A lifting tower holds a ball screw between two aluminium columns, and its open back has to be closed against ink and fingers.

Heights count from the deck that surrounds the tower; widths from the tower's middle.
- Columns: outer faces at ±318, inner at ±253, top of tower at 895.
- M4 threads in the columns' rear faces at ±285.5, at heights 30, 440 and 850.
- The deck is cut away 5 behind the columns' rear faces, and ink runs along it.
- Wiped down with solvent. No load beyond a hand.
- It comes off when the screw is serviced.
- Quantity: 60 a year.

Solvent would soon spoil paint here, so the cover is bare stainless, laser-cut flat from 0.9 mm. The load is only a hand, and both long edges lie on the columns.

It is 606 wide, which laps each column by 50 and stops 15 short of the tower's corners. It reaches up to the tower's top at 895. At the bottom it goes 20 below the deck, through the 5 mm gap, so that ink running down the sheet can't turn in under its edge. At 0.9 mm thick it leaves about 4 mm of that gap free.

Six 4.5 mm holes suit the M4 threads in the columns, with the lowest pair 30 above the deck where a key still reaches. Corners have a 3 mm radius. Left sharp from the laser, the cut edges would cut a hand that wipes the cover or lifts it off, so they are broken by 0.25 mm on both faces, all round the outline.

The part in FreeCAD (millimetres):

```python
"""Tower back."""

import FreeCAD as App
import Part
from FreeCAD import Vector

Z = Vector(0, 0, 1)


def pair(size, centre=0):
    """Two values, size apart."""
    return centre - size / 2, centre + size / 2


def grid(us, vs):
    return [(u, v) for u in us for v in vs]


def shifted(spots, du, dv=0):
    return [(u + du, v + dv) for u, v in spots]


CLEARANCE = {3: 3.4, 4: 4.5, 5: 5.5, 6: 6.6, 8: 9, 10: 11, 12: 13.5}
GAUGE_20 = 0.91
EDGE_BREAK = 0.25  # on the cut edges that a hand meets
DECK_Z = 830
TOWER_W, TOWER_TOP, COLUMN_W = 636, 1725, 65
TOWER_BACK_ZS = (860, 1270, 1680)


def on_z(z, spots):
    return [Vector(u, v, z) for u, v in spots]


def clear(shape, points, way, m, depth):
    """Clearance holes for screws of size m."""
    return shape.cut([Part.makeCylinder(CLEARANCE[m] / 2, depth, p, way) for p in points])


def plate(us, vs, thickness, radius):
    """A plate between limits, with rounded corners."""
    box = Part.makeBox(us[1] - us[0], vs[1] - vs[0], thickness, Vector(us[0], vs[0], 0))
    corners = [e for e in box.Edges if abs(e.CenterOfMass.z - thickness / 2) < thickness / 4]
    return box.makeFillet(radius, corners)


TOWER_BACK_HOLES = shifted(grid(pair(TOWER_W - COLUMN_W), TOWER_BACK_ZS), 0, -DECK_Z)

part = plate(pair(TOWER_W - 30), (-20, TOWER_TOP - DECK_Z), GAUGE_20, 3)
rims = [e for e in part.Edges if abs(e.CenterOfMass.z - GAUGE_20 / 2) > GAUGE_20 / 4]
part = part.makeChamfer(EDGE_BREAK, rims)
part = clear(part, on_z(0, TOWER_BACK_HOLES), Z, 4, GAUGE_20)

result = part
Part.show(result)
```
